On top of a pressure cooker's valve weight sits a small grip, by which the cook lifts the weight and also unscrews the valve pin. Please design it, for 100,000 cookers a year.

The datum is the top of the pin's collar, 7.5 mm across. From it rises a 3.2 mm square tail, which will be riveted over your piece into a head 5 mm across and 1 mm high. The tail has to drive the pin when your piece is turned. Just below the collar's top, by 0.1 mm, lies the roof of a loose cap with a 7.7 mm hole. The cap must not come off over your piece.

Lifting takes 132 g plus a pull of up to 8 N. The weight may be hot, so a fork's prong should be able to lift it too. There are 50 mm of height free. Steam and washing-up reach it.

A short piece of tube, standing on edge, does all three jobs. Fingers can pinch and turn it, a fork's prong goes through it, and it lies across the cap's hole.

It is 13 mm across and 6.5 mm wide. The 13 mm spans the cap's 7.7 mm hole, so the cap can rise a little but not pass. The 10 mm bore leaves 9 mm free above the rivet head, and room for the riveting tool to reach it.

The wall is 1.5 mm thick. A hole through one side is broached 3.3 mm square. That slides over the pin's 3.2 mm tail and turns it, so the riveted head only has to hold the ring down.

Stainless 304 stands steam and daily washing. The ring is parted from tube, drilled, broached, tumbled and polished. Its edges are chamfered 0.3 mm for the fingers.

The model, in CadQuery:

```python
"""Lifting ring. Its axis is z; the pin's square hole looks along -y."""

import cadquery as cq

RING_D, RING_BORE, RING_W, RING_EDGE = 13, 10, 6.5, 0.3
STAKE_AF = 3.2


def tube(outer, bore, length):
    return cq.Workplane("XY").circle(outer / 2).circle(bore / 2).extrude(length)


pin_hole = (
    cq.Workplane("XZ", origin=(0, 0, RING_W / 2))
    .rect(STAKE_AF + 0.1, STAKE_AF + 0.1)
    .extrude(RING_D)
)

ring = (
    tube(RING_D, RING_BORE, RING_W)
    .edges("%CIRCLE")
    .chamfer(RING_EDGE)
    .cut(pin_hole)
)

result = ring
```
